Radial bearing for the shaft of a small sealed motor, one at each end. Nobody can oil it after assembly.

- Shaft: hardened steel, 1.97 mm across, up to 5,800 rpm at 7.4 V, both ways. The rotor weighs about 28 g.
- Seat: a boss drawn in 0.7 mm steel sheet, bore 5.0 mm +0.015/−0.02, 3.0 mm deep. The floor's corner has a 0.3 mm radius and the mouth a 1.1 mm radius.
- At one end of the motor the bearing stands on the boss's floor. Its inner face carries 6 N of thrust there, through a plastic washer 4 mm across.
- At the other end a disc 0.2 mm thick and 4.3 mm across lies under it.
- Room along the shaft: 3.5 mm for the bearing itself.
- The bearing must stay put without glue.
- Two per motor, 100,000 a year.

Lifelong lubrication without service calls for a porous bush filled with oil. Bronze powder is pressed along the axis, sintered and sized, which also gives the tolerance that the press fit needs.

The outside is 5.04 ±0.011 mm, so in its boss it is 0.014 to 0.071 mm tight. Such a fit squeezes the bore, so the bush is pressed in on a sizing pin that leaves 2.00 mm, or 0.03 mm of clearance on the shaft.

At 3.3 mm long it stands 0.3 mm or more out of the boss. The end that goes in first steps down over its last 0.4 mm, which leads it in and clears the rounded corner of the floor. The other end is flat for the washer: 6 N on about 8.4 mm² is 0.7 MPa. The same bush serves both ends of the motor.

The part in CadQuery (millimetres):

```python
"""Bush."""

import cadquery as cq

BUSH_BORE, BUSH_D, BUSH_L = 2, 5.04, 3.3  # each is pressed in on a sizing pin, so that its bore is sized last


def make_bush():
    """The chamfered end, at z = BUSH_L, goes first into its boss."""
    return (
        cq.Workplane("XZ")
        .polyline(
            [
                (BUSH_BORE / 2 + 0.15, 0),
                (BUSH_D / 2, 0),
                (BUSH_D / 2, BUSH_L - 0.4),
                (BUSH_D / 2 - 0.2, BUSH_L - 0.2),
                (BUSH_D / 2 - 0.4, BUSH_L - 0.2),
                (BUSH_D / 2 - 0.5, BUSH_L),
                (BUSH_BORE / 2, BUSH_L),
                (BUSH_BORE / 2, 0.15),
            ]
        )
        .close()
        .revolve(360, (0, 0, 0), (0, 1, 0))
    )


result = make_bush()
```
